Design the link between shoulder and elbow of a 16 kg robot, 585 mm between axes, 150 a year. Measured from its middle plane, a reducer drives it on the near side at 86 mm, through a 130 mm output with nine M10 screws on a 92 mm circle; on the far side it rides on a 120 × 150 × 16 mm bearing between 62 and 78 mm. It swings between cheeks that stand 198 mm apart at the shoulder. A crank of 114 mm radius turns inside it at the shoulder, from 50 mm near to 48 mm far, and points out at the rear. At the elbow it holds two taper roller bearings, 68 mm outside, with their backs 82 mm out on each side, and a housing 96 mm wide turns between them. Two cables, 14 and 12 mm thick, run through it and must be reached by hand. Torque is 784 N m in duty and 1,960 N m at peak.

The crank and the elbow housing both need open slots, so the shape is a box beam with a fork at each end. I cast it in A356 round a core, because the hollow also carries the cables.

The beam is 124 × 132 mm with 8 mm walls. A window of 136 × 70 mm in its rear wall lets a hand reach the cable clamp. With the window cut out, the section modulus is about 94,000 mm³, so even the full peak gives 21 MPa.

The shoulder legs stand from 54 to 90 mm out, which leaves at least 4 mm to the crank and 9 mm to the cheeks. The far bearing's seat is 2 mm deeper than the bearing needs, so the outer ring can slide and does not fight the reducer. It is bored in line with the reducer's pilot. The elbow fork is 110 mm wide inside, with 68 mm bores right through, so bearings and shims go in from outside.

The part in FreeCAD (millimetres):

```python
"""Upper arm. The origin lies on the shoulder axis in the middle plane; x runs to the elbow, y to the far side, z to the front.
SHOULDER and ZERO_MARKS are given in the robot's frame instead."""

import math
import FreeCAD as App
import Part
from FreeCAD import Vector

SHOULDER_X, SHOULDER_Z = -180, 650
ARM_LENGTH = 585  # upper arm and rear link, between pivots
STOCK = 3  # machining allowance on castings
DRAFT = 1.5  # degrees
LEAD = 0.5  # lead-in chamfer
PITCH = {4: 0.7, 5: 0.8, 6: 1, 8: 1.25, 10: 1.5}
CARRIER_FACE = 86
CARRIER_BORE = 52
ARM_OUTLET_Y = -78
LEG_IN, LEG_OUT, LEG_R, ARM_WALL = 54, 90, 113, 8
FORK_IN, FORK_OUT, FORK_R, FORK_ROOT, FORK_GREASE_Y = 55, 88, 56, 490, 68
BEAM = [(30, 86, -70, 98), (110, 86, -52, 103), (150, 78, -36, 103), (190, 62, -29, 103), (445, 62, -29, 102), (465, 69, -31, 97), (530, 83, -47, 72), (580, 84, -53, 53)]
WINDOW_X, WINDOW_SIZE, WINDOW_Z = 294, (136, 70), -30
CLAMP_SEAT = 78
HUB_BEARING_Y = 62
RV_OUT_D, RV_OUT_CIRCLE, RV_OUT_SCREWS, RV_OUT_SCREW = 130, 92, 9, 10
B6824 = (120, 150, 16)
B32008 = (40, 68, 19)
BEARING_FLOAT = 2  # room beside the outer ring of the 6824
CAP_SCREW_R = 45
X, Y, Z, O = Vector(1, 0, 0), Vector(0, 1, 0), Vector(0, 0, 1), Vector(0, 0, 0)
SLOPE = math.tan(math.radians(DRAFT))


def polar(r, angle):
    return r * math.cos(math.radians(angle)), r * math.sin(math.radians(angle))


def at(spot, way=Z):
    """A place whose z points along way; its x is the part's x, or y if way lies along x."""
    x = Y if abs(way.x) > 0.99 else X
    return App.Placement(spot, App.Rotation(x, way.cross(x), way, "ZXY"))


def placed(shape, place):
    return shape.transformed(place.toMatrix())


def ring(centre, way, diameter, count, start=0):
    """Spots on a bolt circle."""
    place = at(centre, way)
    return [place.multVec(Vector(*polar(diameter / 2, start + k * 360 / count), 0)) for k in range(count)]


def corners(points):
    """For each corner (u, v) or (u, v, radius): where it starts, its arc's middle if it is round, and where it ends."""
    turns = []
    for k, point in enumerate(points):
        p = Vector(point[0], point[1], 0)
        size = point[2] if len(point) > 2 else 0
        if not size:
            turns.append((p, None, p))
            continue
        before, after = points[k - 1], points[(k + 1) % len(points)]
        a = (Vector(before[0], before[1], 0) - p).normalize()
        b = (Vector(after[0], after[1], 0) - p).normalize()
        half = a.getAngle(b) / 2
        run = size / math.tan(half)
        middle = p + (a + b).normalize() * (size / math.sin(half) - size)
        turns.append((p + a * run, middle, p + b * run))
    return turns


def outline(*points):
    """A face through corners (u, v) or (u, v, radius)."""
    turns = corners(points)
    edges = []
    for (start, middle, end), (following, _, _) in zip(turns, turns[1:] + turns[:1]):
        if middle is not None:
            edges.append(Part.Arc(start, middle, end).toShape())
        if (following - end).Length > 1e-6:
            edges.append(Part.LineSegment(end, following).toShape())
    return Part.Face(Part.Wire(edges))


def oblong(w, h, r, u=0, v=0):
    return outline((u - w / 2, v - h / 2, r), (u + w / 2, v - h / 2, r), (u + w / 2, v + h / 2, r), (u - w / 2, v + h / 2, r))


def spun(points, place):
    """A turned piece from half its section, (radius, z) or (radius, z, corner radius)."""
    section = placed(outline(*points), at(O, -Y))
    return placed(section.revolve(O, Z, 360), place)


def prism(face, start, end):
    """The face from start to end along z."""
    return face.translated(Z * start).extrude(Z * (end - start))


def boss(spot, way, d, height, edge=0):
    """A round boss with draft, standing on spot."""
    return spun([(0, 0), (d / 2 + height * 0.04, 0), (d / 2, height, edge), (0, height)], at(spot, way))


def crowned(low, high, half, r_low, r_high):
    """A rounded section (u from low to high, v to each side) whose ends rise to the parting at v = 0, for draft."""
    rise = half * SLOPE
    return outline((low - rise, 0), (low, -half, r_low), (high, -half, r_high), (high + rise, 0), (high, half, r_high), (low, half, r_low))


POINT = math.tan(math.radians(20))  # a 140 degree drill


def holes(way, spots, d, depth, kind="drill", above=0):
    """Tools for holes: spots on the surface; kind: drill, tap or ream; above: cast metal over the spots."""
    r = d / 2
    if kind == "drill":
        points = [(0, above), (r, above), (r, -depth), (0, -depth - r * POINT)]
    else:
        core, further = (round(d - PITCH[d] + 0.001, 1) / 2, 2 * PITCH[d]) if kind == "tap" else (r - 0.1, 1)
        points = [(0, above), (r, above), (r, -depth), (core, -depth), (core, -depth - further), (0, -depth - further - core * POINT)]
    return [spun(points, at(spot, way)) for spot in spots]


def seat(way, spot, d, depth):
    """An H7 bore with a lead-in, from the face at spot."""
    return spun([(0, 0), (d / 2, 0), (d / 2, depth - LEAD), (d / 2 + LEAD, depth), (0, depth)], at(spot - way * depth, way))


SHOULDER = Vector(SHOULDER_X, 0, SHOULDER_Z)
ELBOW_PIN = X * ARM_LENGTH
SIDES = (-Y, Y)  # near, far


def cap_seat(side):
    """The seat of a pivot cap, the bearing bore under it and its screw holes."""
    face = ELBOW_PIN + side * FORK_OUT
    return [Part.makeCylinder(FORK_R + 4, STOCK + 1, face, side),
            seat(side, face, B32008[1], FORK_OUT - FORK_IN + 2),
            *holes(side, ring(face, side, 2 * CAP_SCREW_R, 3, -side.y * 185), 5, 15, "tap")]


ZERO_MARKS, ZERO_PIN = [(-50, 629), (-150, 777)], 6.6  # a pin through the far cheek enters the level crank, or the upright arm
ARM_STOPS = [Vector(192, 0, -48), Vector(412, 0, -54), Vector(140, -72, -56)]  # tapped seats for buffers, which are not fitted


def zero_pin(k, y, turn):
    """Where the pin of a zero mark meets a link that stands at that angle."""
    x, z = ZERO_MARKS[k]
    return App.Rotation(Y, turn).multVec(Vector(x, y, z) - SHOULDER)


ARM_CLAMP, ARM_OUTLET = Vector(WINDOW_X, 0, CLAMP_SEAT), Vector(-LEG_R, ARM_OUTLET_Y, 0)
FORK_PORTS = [ELBOW_PIN + side * FORK_GREASE_Y - Z * (FORK_R + 0.2) for side in SIDES]


def arm_features():
    tools = [Part.makeCylinder(100, STOCK + 1, side * LEG_OUT, side) for side in SIDES]  # leg faces
    tools.append(seat(-Y, -Y * LEG_OUT, RV_OUT_D, LEG_OUT - CARRIER_FACE))  # carrier pilot
    tools.append(seat(-Y, -Y * CARRIER_FACE, CARRIER_BORE, CARRIER_FACE - LEG_IN + 1))  # end cap bore
    # The dowel that clocks a reducer's output stands midway between two of its screws.
    tools += holes(-Y, ring(-Y * CARRIER_FACE, Y, RV_OUT_CIRCLE, 1, 180 / RV_OUT_SCREWS), 12, 16, "ream")
    tools += holes(Y, [zero_pin(1, 82, 90)], ZERO_PIN, 12, above=3)  # zero pin, not shown
    tools += holes(-Y, ring(-Y * CARRIER_FACE, -Y, RV_OUT_CIRCLE, RV_OUT_SCREWS), RV_OUT_SCREW, 24, "tap")  # carrier screws
    tools.append(seat(Y, Y * LEG_OUT, B6824[1], LEG_OUT - HUB_BEARING_Y + BEARING_FLOAT))  # support bearing
    for side in SIDES:
        tools += cap_seat(side)
    return tools


def arm_jig():
    return [
        *holes(-Z, [Vector(WINDOW_X + i * 74, j * 38, WINDOW_Z - 2) for i in (-1, 1) for j in (-1, 1)], 4, 13, "tap", 1),  # window cover screws
        *holes(-Z, ARM_STOPS, 8, 14, "tap", 1),  # buffer seats
        *holes(-Z, [ARM_CLAMP], 8, 16, "tap", 1),  # clamp screw, not shown
        *holes(-Y, [Vector(150, -82, z) for z in (1, 15)], 4, 7, "tap", 1),  # zero mark
        *holes(-Z, [Vector(516, -69, -44)], 5, 10, "tap", 2),  # spare hole
        *holes(-Z, FORK_PORTS, 6, 12, "tap", 1),  # fork grease ports
        *holes(-Z, FORK_PORTS, 4, FORK_R - B32008[1] / 2 + 2),  # fork grease ways
        *holes(-X, [ARM_OUTLET], 10, 14, "tap", 1),  # grease outlet, not shown
        *holes(-X, [ARM_OUTLET], 8, LEG_R - CARRIER_BORE / 2 + 2)]  # grease way, not shown


def beam(inset, rows):
    turn = App.Rotation(Z, -Y, X, "ZXY")
    r = 11 - inset * 0.7
    wires = [placed(crowned(rear + inset, front - inset, half - inset, r, r).OuterWire, App.Placement(X * x, turn))
             for x, half, rear, front in rows]
    return Part.makeLoft(wires, True, True)


def mark_pad(y0, y1, edge):
    """The drafted pad for the zero mark, rounded at y1."""
    inset = abs(y1 - y0) * SLOPE
    foot = placed(oblong(16, 32, 7, 150, 8), at(Y * y0, -Y))
    top = placed(oblong(16 - 2 * inset, 32 - 2 * inset, 7 - inset, 150, 8), at(Y * y1, -Y))
    pad = Part.makeLoft([foot.OuterWire, top.OuterWire], True, True)
    return pad.makeFillet(edge, [e for e in pad.Edges if abs(e.CenterOfMass.y - y1) < 0.01])


def upper_arm_casting():
    parts = []
    for side in SIDES:
        parts.append(spun([(0, 0), (LEG_R + 2, 0), (LEG_R - 0.5, LEG_OUT - 2, 7), (98, LEG_OUT - 2), (96, LEG_OUT + STOCK), (0, LEG_OUT + STOCK)], at(O, side)))
        parts.append(spun([(0, 0), (FORK_R + 2, 0), (FORK_R - 0.5, FORK_OUT + STOCK, 6), (0, FORK_OUT + STOCK)], at(ELBOW_PIN, side)))
    parts.append(prism(oblong(WINDOW_SIZE[0] + 30, 96, 8, WINDOW_X), WINDOW_Z + 4, WINDOW_Z - 2))  # pad round the window
    parts.append(mark_pad(-70, -82, 2))
    casting = beam(0, BEAM)
    for part in parts:
        casting = casting.fuse(part).removeSplitter()
    casting = casting.cut(beam(ARM_WALL, [(100, 52, -30, 103), (150, 56, -30, 103), *BEAM[3:5], (FORK_ROOT + 5, 60, -32, 86)]))

    bosses = [boss(spot, Z, 28, -spot.z - 24) for spot in ARM_STOPS]
    bosses.append(boss(ARM_CLAMP + Z * 20, -Z, 20, 20, 1.5))
    casting = casting.fuse(bosses).removeSplitter()

    for hollow in (
        prism(oblong(*WINDOW_SIZE, 26, WINDOW_X), WINDOW_Z - 6, WINDOW_Z + 16),
        prism(oblong(300, 2 * LEG_IN, 8, -15), -150, 150),  # room for the crank
        prism(oblong(200, 2 * FORK_IN, 16, FORK_ROOT + 100), -150, 150),
        Part.makeCylinder(B32008[1] / 2 - STOCK, 200, ELBOW_PIN - Y * 100, Y),
        Part.makeCylinder(CARRIER_BORE / 2 - STOCK, 100, O, -Y),
        Part.makeCylinder(B6824[1] / 2 - 6, 100, O, Y),
        spun([(64, LEG_IN - 1), (100, LEG_IN - 1), (96, LEG_IN + 15, 5), (68, LEG_IN + 15, 5)], at(O, -Y)),  # lightening
    ):
        casting = casting.cut(hollow)
    return casting.removeSplitter()


arm = upper_arm_casting().cut(arm_features() + arm_jig()).removeSplitter()

result = arm
Part.show(result)
```
